In a humanoid's arm, a shoulder drive swings the arm sideways and a second drive twists it about its length. Connect them. Forty a year.

Datum: the point where the shoulder's fore-aft axis meets the arm's axis; arm hanging.
- Shoulder drive: body 70 mm across; output face 42.5 mm behind the datum. Spigot 18 mm; six M4 on a 34 mm circle, 30 degrees from vertical; 3 mm dowel 17 mm above the axis; 6 mm clamped.
- Twist drive: on the arm's axis, output down; 62 mm across, reaching 73 mm up from its seat. Pilot 48 mm; six M3 on a 56 mm circle, 30 degrees from fore-aft; 3 mm clamped. Place it as high as possible; the tube below is cut to suit.
- A 3 mm cable leaves the shoulder drive's centre rearward and must reach the twist drive's top; allow 11 mm between the drives.
- Outer shell: M3 at ±13 mm, 60 and 98 below. Its wall is 58 mm behind the datum.
- Moment: 19 N m held, 57 peak.

The height follows from the stack: 35 mm of shoulder drive, 11 mm for the cable and 73 mm of twist drive put the lower seat 119 mm under the shoulder.

An angle milled from solid 6061-T6 carries both seats square. Its long leg runs down behind the twist drive, 48 mm wide and 10 thick: 6 mm clamped and 4 mm of counterbore for the M4 heads, which end flush under the shell. The foot is 8 mm thick, with the M3 heads sunk, and its 33 mm radius just covers the drive.

The cable lies in a groove 4 mm deep on the rear face, is tied through two small holes, and crosses to the front through a 14 mm hole 48 mm down. That hole leaves the leg 34 × 10² / 6 = 567 mm³. The foot is weaker where it meets the leg: 48 × 8² / 6 = 512 mm³, so the full 19 N m gives 37 MPa and the peak 111 MPa. Yield is about 276.

The part in FreeCAD (millimetres):

```python
"""Upper arm bracket."""

import math
import FreeCAD as App
import Part
from FreeCAD import Vector

X, Z = Vector(1, 0, 0), Vector(0, 0, 1)


def circle_of(count, diameter, start=0):
    angles = [math.radians(start + 360 * k / count) for k in range(count)]
    return [(diameter / 2 * math.cos(a), diameter / 2 * math.sin(a)) for a in angles]


def grid(us, vs):
    return [(u, v) for u in us for v in vs]


def swapped(centres):
    return [(v, u) for u, v in centres]


CLEAR = {3: 3.4, 4: 4.5}  # ISO 273, medium
COUNTERBORE = {3: 6.2, 4: 7.6}
DOWEL = 3
DOWEL_PLAY = 0.1

JOINT = {17: dict(case_m=3, case_n=6, case_grip=3, case_pcd=56, pilot=48),
         20: dict(out_m=4, spigot=18, out_pcd=34, out_n=6)}
ANGLE = {"upper arm": ((42.5, 52.5, 24), (119, 127, 33), 48)}  # for each leg its inner face, outer face and end radius; then the corner's width
TIE_HOLES = grid((-6.5, 6.5), (-39,))
SHELL_SCREWS = grid((-13, 13), (-60,)) + grid((-13, 13), (-98,))  # on the upper-arm bracket


def lobe(radius, reach, width):
    """Face of a disc that runs out on tangents to a straight end, toward -y."""
    half = width / 2
    angle = math.atan2(-reach, half) + math.acos(radius / math.hypot(reach, half))
    u, v = radius * math.cos(angle), radius * math.sin(angle)
    right, left = Vector(u, v, 0), Vector(-u, v, 0)
    arc = Part.Arc(right, Vector(0, radius, 0), left).toShape()
    sides = Part.makePolygon([left, Vector(-half, -reach, 0), Vector(half, -reach, 0), right])
    return Part.Face(Part.Wire([arc] + sides.Edges))


def holes(body, diameter, centres, axis, start, end):
    """Cuts holes along "x" (centres in y, z) or "z" (centres in x, y)."""
    way = (X if axis == "x" else Z) * (1 if end > start else -1)
    tools = []
    for u, v in centres:
        base = Vector(start, u, v) if axis == "x" else Vector(u, v, start)
        tools.append(Part.makeCylinder(diameter / 2, abs(end - start), base, way))
    return body.cut(tools)


(a0, a1, ra), (b0, b1, rb), width = ANGLE["upper arm"]

upright = lobe(ra, b0, width)
upright.Placement = App.Placement(Vector(a0, 0, 0), App.Rotation(Vector(1, 1, 1), 120))  # x along y, y along z
upright = upright.extrude(X * (a1 - a0))

foot = lobe(rb, a0, width)
foot.Placement = App.Placement(Vector(0, 0, -b1), App.Rotation(Z, 90))
foot = foot.extrude(Z * (b1 - b0))

corner = Part.makeBox(a1 - a0, width, b1 - b0, Vector(a0, -width / 2, -b1))
part = upright.fuse([corner, foot]).removeSplitter()

# Pilot bore, dowel hole and screw holes for a joint's output flange; the joint's own x points down
j = JOINT[20]
out_holes = swapped(circle_of(j["out_n"], j["out_pcd"], 180 / j["out_n"]))
part = holes(part, j["spigot"], [(0, 0)], "x", a0, a1)
part = holes(part, DOWEL + DOWEL_PLAY, [(0, j["out_pcd"] / 2)], "x", a0, a1)
part = holes(part, CLEAR[j["out_m"]], out_holes, "x", a0, a1)
part = holes(part, COUNTERBORE[j["out_m"]], out_holes, "x", a0 + 6, a1)

# Pilot bore and counterbored holes for a joint's case
j = JOINT[17]
case_holes = circle_of(j["case_n"], j["case_pcd"], 180 / j["case_n"])
part = holes(part, j["pilot"], [(0, 0)], "z", -b0, -b1)
part = holes(part, CLEAR[j["case_m"]], case_holes, "z", -b0, -b1)
part = holes(part, COUNTERBORE[j["case_m"]], case_holes, "z", -b0 - j["case_grip"], -b1)

part = part.cut(Part.makeBox(4, 6.5, 48, Vector(a1 - 4, -3.25, -48)))  # wire way
part = holes(part, 14, [(0, -48)], "x", a0, a1)
part = holes(part, CLEAR[3], TIE_HOLES, "x", a0, a1)
part = holes(part, 3, SHELL_SCREWS, "x", a0, a1)

result = part.removeSplitter()
Part.show(result)
```
